- Job: house the spool that switches a hydraulic hammer's upper chamber between pressure and return, at every blow.
- Seat: a ground flat on the hammer's cylinder. Datum: the centre of the switched port, 30 mm.
- Other ports in that flat: pressure and return, 30 mm, 40 mm to the right and to the left as one faces the flat with the hammer upright; a 10.2 mm pilot port, 97 mm up and 25.5 mm toward the pressure side.
- Four M12 threads: 70 mm to each side, at 61 mm up and 54 mm down.
- Spool: 158 mm long with 18 mm of travel, lying across the hammer. Its lands are 40 mm, and 45 mm at the pilot end, which lies on the pressure side. From that end the 45 mm land runs from 10 to 28 mm, and the 40 mm land from 78 to 110 mm.
- A wall stands 103 mm off the flat.
- 170 bar, several blows a second, rock dust outside.
- 40 a year.

The spool slides at every blow with a few hundredths of play, so its bore must be hard and true. I take 16MnCr5: the bore is carburised and honed, the rest stays tough.

The block is 200 x 200 x 82 mm, sawn from flat bar. The 200 mm across is the spool, its travel and a 12 mm plug at each end. The 82 mm leaves room for screw heads under the wall.

A 40 mm bore runs right through, opened to 45 mm for the first 76 mm. Both sizes are cut from one side, so they stay in line. A groove of 58 x 28 mm rings the spool at the switched port, so oil enters all round.

Each port has an O-ring seat in the ground face. At 170 bar they lift the block with about 41 kN, well under the preload of four M12 screws. Two plugged cross drillings lead the pilot port to the spool's large end.

The model, in build123d:

```python
"""Hammer valve block. It lies on the cylinder's rear face; its x runs up the hammer, its y toward the return port and its z off the flat.
The origin is the middle of the block's seat face; the switched port, the brief's datum, lies at x = -21, y = 15."""

from math import radians, tan
from build123d import *

SLEEVE_FOOT = -375
CHAMBERS = {"lower": (-697, -665), "pilot": (-590, -578), "middle": (-562, -541), "upper": (-407, SLEEVE_FOOT)}
WAY_Y = 40
VALVE_WAY_D = 30
PILOT_Y = -25.5
PILOT_D = 10.2
SPOOL_Z = -681
VALVE_BLOCK = (200, 200, 82)
VALVE_BLOCK_Y = -15
VALVE_BLOCK_Z = -660
VALVE_SCREW_Y = 70
VALVE_SCREW_Z = (-735, -620)
SPOOL_D = 40
SPOOL_PILOT_D = 45
SPOOL_H = 41
PILOT_BORE_DEPTH = 76
PILOT_FEED = 20.5
RING_GROOVE_D = 58
RING_GROOVE_W = 28
SPOOL_PLUG = (48, 1.5)
SPOOL_PLUG_THREAD = 14.5
PORT_RING, PILOT_RING, RING_SEAT_DEPTH = (32, 2.5), (14, 2.5), 2  # O-rings: bore and cord
PITCH = {6: 1, 8: 1.25, 10: 1.5, 12: 1.75, 16: 2, 20: 2.5, 24: 3, 30: 3.5, 36: 4}
CLEAR = {6: 6.6, 8: 9, 10: 11, 12: 13.5, 16: 17.5, 20: 22, 24: 26}
UP, DOWN = (Align.CENTER, Align.CENTER, Align.MIN), (Align.CENTER, Align.CENTER, Align.MAX)
CUT = Mode.SUBTRACT


def drilled(d, depth):
    """A blind hole down from each current location, with the drill's point."""
    point = depth + d / 2 / tan(radians(59))
    add(Solid.revolve(Face(Wire.make_polygon([(0, 0, 0), (d / 2, 0, 0), (d / 2, 0, -depth), (0, 0, -point)])), 360, Axis.Z), mode=CUT)


def tapped(d, depth, pitch=None):
    pitch = pitch or PITCH[d]
    Cylinder(d / 2, depth, align=DOWN, mode=CUT)
    drilled(round(d - pitch, 1), depth + 3 * pitch)


def reamed(d, depth, lead=1):
    """A blind seat with a lead-in; the drill runs on a little under it."""
    Cylinder(d / 2, depth, align=DOWN, mode=CUT)
    Cone(d / 2 - lead, d / 2 + lead, 2 * lead, align=DOWN, mode=CUT)
    drilled(d - 0.2, depth + 0.5)


middle = lambda chamber: sum(CHAMBERS[chamber]) / 2
on_seat = lambda y, z: Pos(z - VALVE_BLOCK_Z, y - VALVE_BLOCK_Y)
SPOOL_X, PILOT_X = SPOOL_Z - VALVE_BLOCK_Z, middle("pilot") - VALVE_BLOCK_Z
SPOOL_MOUTH, SPOOL_EXIT = [Pos(SPOOL_X, way * VALVE_BLOCK[1] / 2, SPOOL_H) * Rot(-90 * way, 0, 0) for way in (-1, 1)]
VALVE_WAYS = [  # mouth, diameter, O-ring
    *[(on_seat(y, SPOOL_Z) * Rot(180, 0, 0), VALVE_WAY_D, PORT_RING) for y in (-WAY_Y, 0, WAY_Y)],
    (on_seat(PILOT_Y, middle("pilot")) * Rot(180, 0, 0), PILOT_D, PILOT_RING)]
PILOT_WAYS = [  # plugged mouth, depth
    (Pos(PILOT_X, -VALVE_BLOCK[1] / 2, SPOOL_H) * Rot(90, 0, 0), VALVE_BLOCK[1] / 2 + PILOT_Y - VALVE_BLOCK_Y + 6),
    (Pos(VALVE_BLOCK[0] / 2, PILOT_FEED - VALVE_BLOCK[1] / 2, SPOOL_H) * Rot(0, 90, 0), VALVE_BLOCK[0] / 2 - SPOOL_X - 10)]
VALVE_BLOCK_HOLES = [on_seat(y, z) for y in (-VALVE_SCREW_Y, VALVE_SCREW_Y) for z in VALVE_SCREW_Z]
RING_GROOVE = Pos(SPOOL_X, -VALVE_BLOCK_Y, SPOOL_H) * Rot(90, 0, 0)  # all round the spool, at the switched port
ring_seat = lambda ring: ring[0] + 2 * ring[1]

with BuildPart() as part:
    Box(*VALVE_BLOCK, align=UP)
    with Locations(SPOOL_MOUTH):
        Hole(SPOOL_D / 2, VALVE_BLOCK[1])
        reamed(SPOOL_PILOT_D, PILOT_BORE_DEPTH)
    with Locations(RING_GROOVE):
        Cylinder(RING_GROOVE_D / 2, RING_GROOVE_W, mode=CUT)
    with Locations(SPOOL_MOUTH, SPOOL_EXIT):
        tapped(SPOOL_PLUG[0], SPOOL_PLUG_THREAD, SPOOL_PLUG[1])
    with Locations(*VALVE_BLOCK_HOLES):
        Hole(CLEAR[12] / 2)
    for mouth, d, ring in VALVE_WAYS:
        with Locations(mouth):
            drilled(d, SPOOL_H)
            Cylinder(ring_seat(ring) / 2, RING_SEAT_DEPTH, align=DOWN, mode=CUT)
    for mouth, depth in PILOT_WAYS:
        with Locations(mouth):
            drilled(PILOT_D, depth)
            Cylinder(12 / 2, SPOOL_PLUG_THREAD, align=DOWN, mode=CUT)

result = part.part
```
